The steered front axle of a model tractor has a central post and two kingpins, and this piece ties them together at the top. Datum: middle of the axle at wheel-axis height; x rearward, y right, z up; mm.

- Post: 20 wide in y, x -8 to 8, top at z 19, with M3 threads at x ±4.
- Kingpins at y ±68: brass sleeves 5 in diameter and 6 long, under a flange of 8, dropped in from above. They end at z 19.1 in the steering knuckles and must turn freely.
- Knuckle tops lie at z 19.7. At full lock they reach in to y = 55 within 8 of the axle's line.
- Motors below reach z 11.5.
- Worst load, from a hand leaning on the tractor: 17 N upward and 17 N sideways at each kingpin.
- One per tractor, 30 tractors a year.

This is a beam in bending, so it is printed solid in PETG on its top face, with the layers along its length.

The sleeves set the ends. Their flanges lie at z 25.1, so the beam's top is at 25 and the ends are 5 mm thick: 0.1 mm play under the flange and 0.3 mm above the knuckle. The kingpin holes are reamed to 5.1 mm.

Between y ±52 the beam is up to 7.5 mm deep. The extra depth stops there because the knuckles swing in to 55. A pocket 1.5 mm deep and 20.2 mm wide drops over the post and keeps the beam from turning on it.

The weakest section is at the two screw holes, where 16 - 2 × 3.4 = 9.2 mm of width and 6 mm of depth remain: 17 × 68 / (9.2 × 6² / 6) = 21 MPa. PETG bears about 35 MPa along its layers.

CAD program (FreeCAD, mm):

```python
"""Front beam."""

import FreeCAD as App
import Part
from FreeCAD import Vector

M3_CLEAR = 3.4
PLAY = 0.2  # beside a printed piece that moves or is pushed in
LEAD_IN = 0.4
SLEEVE_HOLE = 5.1
KINGPIN_Y, BEAM_W, BEAM_TOP, BEAM_END, BEAM_T, BEAM_STEP_Y = 68, 16, 25, 5, 7.5, 52
BEAM_SCREW_X, POST_W, POST_SOCKET = 4, 20, 1.5
POST_TOP = BEAM_TOP - BEAM_T + POST_SOCKET


def both(half):
    return (-half, half)


def block(x, y, z):
    """A block between limits."""
    return Part.makeBox(x[1] - x[0], y[1] - y[0], z[1] - z[0], Vector(x[0], y[0], z[0]))


def drill(part, places, d, depth, mouth=0):
    """Holes that go down from each place; mouth is the diameter of a 90 degree countersink."""
    for place in places:
        part = part.cut(Part.makeCylinder(d / 2, depth, place - Vector(0, 0, depth)))
        if mouth:
            sink = (mouth - d) / 2
            part = part.cut(Part.makeCone(d / 2, mouth / 2, sink, place - Vector(0, 0, sink)))
    return part


def bore(part, places, d, depth):
    """Holes with a lead-in."""
    return drill(part, places, d, depth, d + 2 * LEAD_IN)


def outline(points):
    return Part.Face(Part.makePolygon(points + points[:1]))


def slot(y, r, z):
    """A slot along y, with its end centres at -y and y."""
    a, b, c, d = Vector(r, -y, z), Vector(r, y, z), Vector(-r, y, z), Vector(-r, -y, z)
    return Part.Face(Part.Wire([
        Part.LineSegment(a, b).toShape(),
        Part.Arc(b, Vector(0, y + r, z), c).toShape(),
        Part.LineSegment(c, d).toShape(),
        Part.Arc(d, Vector(0, -y - r, z), a).toShape(),
    ]))


BEAM_SCREWS = [Vector(x, 0, BEAM_TOP) for x in both(BEAM_SCREW_X)]
BEAM_KINGPINS = [Vector(0, y, BEAM_TOP) for y in both(KINGPIN_Y)]

beam = slot(KINGPIN_Y, BEAM_W / 2, BEAM_TOP - BEAM_END).extrude(Vector(0, 0, BEAM_END))
beam = beam.makeChamfer(LEAD_IN, [e for e in beam.Edges if e.CenterOfMass.z > BEAM_TOP - 0.01])
under, step = BEAM_TOP - BEAM_T, BEAM_T - BEAM_END
middle = outline([
    Vector(-BEAM_W / 2, -BEAM_STEP_Y, under + step),
    Vector(-BEAM_W / 2, step - BEAM_STEP_Y, under),
    Vector(-BEAM_W / 2, BEAM_STEP_Y - step, under),
    Vector(-BEAM_W / 2, BEAM_STEP_Y, under + step),
]).extrude(Vector(BEAM_W, 0, 0))
beam = beam.fuse(middle).removeSplitter()
beam = beam.cut(block(both(BEAM_W / 2), both(POST_W / 2 + PLAY / 2), (under, POST_TOP)))
beam = bore(beam, BEAM_KINGPINS, SLEEVE_HOLE, BEAM_END)
beam = drill(beam, BEAM_SCREWS, M3_CLEAR, BEAM_T)

result = beam.removeSplitter()
Part.show(result)
```
